Design the fixed horizontal tail of a 0.9 kg model glider. The datum is the middle of the elevator's hinge line.

- With the elevator, the tail needs at least 3.3 dm². The parcel limits its span to 500 mm.
- The elevator is 310 mm long. Its four pinned hinges stand 38 and 135 mm to each side. Their leaves are 12 wide, 11 deep and 0.8 thick, with 2.2 mm barrels.
- The tail rests on a boom about 30 mm wide, which can be shaped to suit it.
- A fin up to 12 mm thick stands on top, on the centreline.
- A guide tube for the rudder's rod, 2.5 mm in diameter and 16 mm long, must be held above the tail. Its front end is 48 mm ahead of the datum, 17.5 mm to starboard and 9.6 mm up. It rises aft at 17°.
- Air load: 4 N in all, up or down.
- Use is outdoors, with 10,000 needed a year.

The tail sits far behind the balance point, so every gram counts. Moulded EPO foam gives the section, slots and saddle in one light piece.

The span is 432 mm and the chord 94 mm with the elevator, for about 3.6 dm². The elevator's cut-out is 313 mm long, and the tips outside it keep their full chord.

The section is 8 mm thick and stays full well aft. About 3.4 mm of foam is then left above and below each 1 mm hinge slot. A groove 12 mm wide and about 1.5 mm deep locates the fin. A saddle 7 mm wide rises on the starboard side, with a half-round seat for the guide tube.

Beside the boom, half the air load bends the foam: 2 N x 85 mm on a section modulus of about 535 mm³ gives 0.3 MPa. EPO of about 45 kg/m³ starts to crush at about that stress, so foam alone would have no margin at full load. A carbon strip 3 x 1 x 300 mm is therefore glued on edge into a slot across the underside, 20 mm ahead of the hinge line. The slot is 1.2 mm wide and 3.1 mm deep, so the strip lies flush and the tail still sits flat on the boom. The strip alone takes the 170 N mm at about 113 MPa, far below its strength, and adds about 1.4 g. The first mouldings still need a load test.

CAD program (CadQuery, mm):

```python
"""Tailplane, drawn in the aircraft's stations: x to port, y aft from the nose, z up from the belly.

The brief's datum, the middle of the elevator's hinge line, is at (0, 836, 90).
"""

import math
import cadquery as cq

TO_PORT = (1, 0, 0)
FIT = 0.1  # glue line, and play of an insert in its pocket
TAILPLANE = [(0, 776, 870, 90, 8), (70, 777, 869, 90, 8), (130, 779, 868, 90, 8), (160, 784, 867, 90, 8), (190, 798, 869, 90, 6.5), (207, 819, 871, 90, 5), (214, 842, 871, 90, 4), (216, 857, 868, 90, 3.5)]
TRAILING_EDGE = 3.2  # the thinnest foam that fills
TAIL_FOIL = [(0, 0, 0), (0.015, 0.17, -0.17), (0.06, 0.32, -0.32), (0.16, 0.45, -0.45), (0.32, 0.5, -0.5), (0.48, 0.48, -0.48), (0.65, 0.42, -0.42), (0.8, 0.3, -0.3), (1, 0, 0)]
FIN_SEAT_W, FIN_SEAT_Z = 12, 92.5  # a shallow groove across the tailplane
STRIP, STRIP_Y = (300, 1, 3), 816  # carbon, on edge in the underside, 20 ahead of the hinge line
GAP = 1
SLIT_W = 1.5
LEAF = (12, 11, 0.8)
KNUCKLE_ROOM = 1.5
HINGE_SLOT_L = LEAF[1] + 0.5
SLEEVE_D = 2.5
HORN_HOLES = (9, 12, 15)
SANDWICH = 5

RUDDER_HORN_Z = 120
TAIL_SEAT = SANDWICH / 2
RUDDER_ROD_X = -TAIL_SEAT - HORN_HOLES[-1]
ELEVATOR_HINGE, ELEVATOR_L, ELEVATOR_LEAVES = (0, 836, TAILPLANE[0][3]), 310, (-135, -38, 38, 135)
RUDDER_KNEES = [cq.Vector(RUDDER_ROD_X, 734, 83), cq.Vector(RUDDER_ROD_X, 854, RUDDER_HORN_Z)]
GUIDE_Y, GUIDE_L, GUIDE_SADDLE_W = 788, 16, 7  # a short sleeve on the tailplane halves the rudder rod's free length
GUIDE_WAY = (RUDDER_KNEES[1] - RUDDER_KNEES[0]).normalized()
GUIDE = cq.Plane(RUDDER_KNEES[0] + GUIDE_WAY * ((GUIDE_Y - RUDDER_KNEES[0].y) / GUIDE_WAY.y), TO_PORT, GUIDE_WAY)  # z along the rod, y down


def faired(rows, count):
    """Rows at even steps, on curves that pass through the given ones and never overshoot them."""
    pairs = list(zip(rows, rows[1:]))
    steps = [math.hypot(b[0] - a[0], max(abs(v - u) for u, v in zip(a[1:], b[1:]))) for a, b in pairs]
    rates = [[(v - u) / h for u, v in zip(a, b)] for (a, b), h in zip(pairs, steps)]
    slopes = [rates[0], *([2 * p * q / (p + q) if p * q > 0 else 0 for p, q in zip(a, b)] for a, b in zip(rates, rates[1:])), rates[-1]]
    out = []
    for i in range(count):
        s, k = i * sum(steps) / (count - 1), 0
        while k < len(steps) - 1 and s > steps[k]:
            s, k = s - steps[k], k + 1
        t, h = s / steps[k], steps[k]
        out.append([(1 + 2 * t) * (1 - t) ** 2 * a + t * (1 - t) ** 2 * h * p + t * t * (3 - 2 * t) * b + t * t * (t - 1) * h * q
                    for a, b, p, q in zip(rows[k], rows[k + 1], slopes[k], slopes[k + 1])])
    return out


def foil(row):
    """A tail section at its station: one spline round the nose, and a blunt trailing edge."""
    station, lead, trail, datum, thickness = row
    chord = trail - lead
    top, under = [], []
    for u, high, low in TAIL_FOIL:
        blunt = TRAILING_EDGE * max(0, (u - 0.32) / 0.68) ** 1.5
        top.append((lead + u * chord, datum + high * thickness + blunt / 2))
        under.append((lead + u * chord, datum + low * thickness - blunt / 2))
    run = [u + 0.25 * math.sqrt(u) for u, _, _ in TAIL_FOIL]
    return (
        cq.Workplane("YZ", origin=(station, 0, 0))
        .spline(top[:0:-1] + under, parameters=[-r for r in run[:0:-1]] + run)
        .close()
        .val()
    )


def tailplane_skin():
    rows = [(-x, *rest) for x, *rest in TAILPLANE[:0:-1]] + TAILPLANE
    return cq.Workplane(obj=cq.Solid.makeLoft([foil(row) for row in faired(rows, 41)]))


front, back = GUIDE.origin, GUIDE.toWorldCoords((0, 0, GUIDE_L))
datum = TAILPLANE[0][3]

# The cut that frees the elevator from the fixed piece ahead of it
slit = (
    cq.Workplane(origin=ELEVATOR_HINGE)
    .center(0, -GAP / 2)
    .box(ELEVATOR_L + 2 * SLIT_W, 80 + GAP / 2, 60, centered=(True, False, True))
)

# Slots that take the hinges' leaves, forward of their pins, and clear the knuckles
leaf_slots = (
    cq.Workplane(origin=ELEVATOR_HINGE)
    .pushPoints([(x, -HINGE_SLOT_L / 2) for x in ELEVATOR_LEAVES])
    .box(LEAF[0] + 2 * FIT, HINGE_SLOT_L, LEAF[2] + 2 * FIT)
)
knuckle_slots = (
    cq.Workplane(origin=ELEVATOR_HINGE)
    .pushPoints([(x, -KNUCKLE_ROOM / 2) for x in ELEVATOR_LEAVES])
    .box(LEAF[0] + 2 * FIT, KNUCKLE_ROOM, 20)
)

fin_seat = cq.Workplane(origin=(0, 800, FIN_SEAT_Z)).box(FIN_SEAT_W, 200, 100 - FIN_SEAT_Z, centered=(True, True, False))

# Slot of the carbon strip, which lies flush with the underside
strip_top = datum - TAILPLANE[0][4] / 2 + STRIP[2] + FIT
strip_slot = cq.Workplane(origin=(0, STRIP_Y, 80)).box(STRIP[0] + 2 * FIT, STRIP[1] + 2 * FIT, strip_top - 80, centered=(True, True, False))

# Saddle of the rudder rod's guide
saddle = (
    cq.Workplane("YZ", origin=(front.x - GUIDE_SADDLE_W / 2, 0, 0))
    .polyline([(front.y - 5, datum), (back.y + 5, datum), (back.y, back.z), (front.y, front.z)])
    .close()
    .extrude(GUIDE_SADDLE_W)
)
sleeve = cq.Workplane(GUIDE).workplane(offset=-5).circle((SLEEVE_D + FIT) / 2).extrude(GUIDE_L + 10)

result = (
    tailplane_skin()
    .cut(slit)
    .cut(leaf_slots)
    .cut(knuckle_slots)
    .cut(fin_seat)
    .cut(strip_slot)
    .union(saddle)
    .cut(sleeve)
)
```
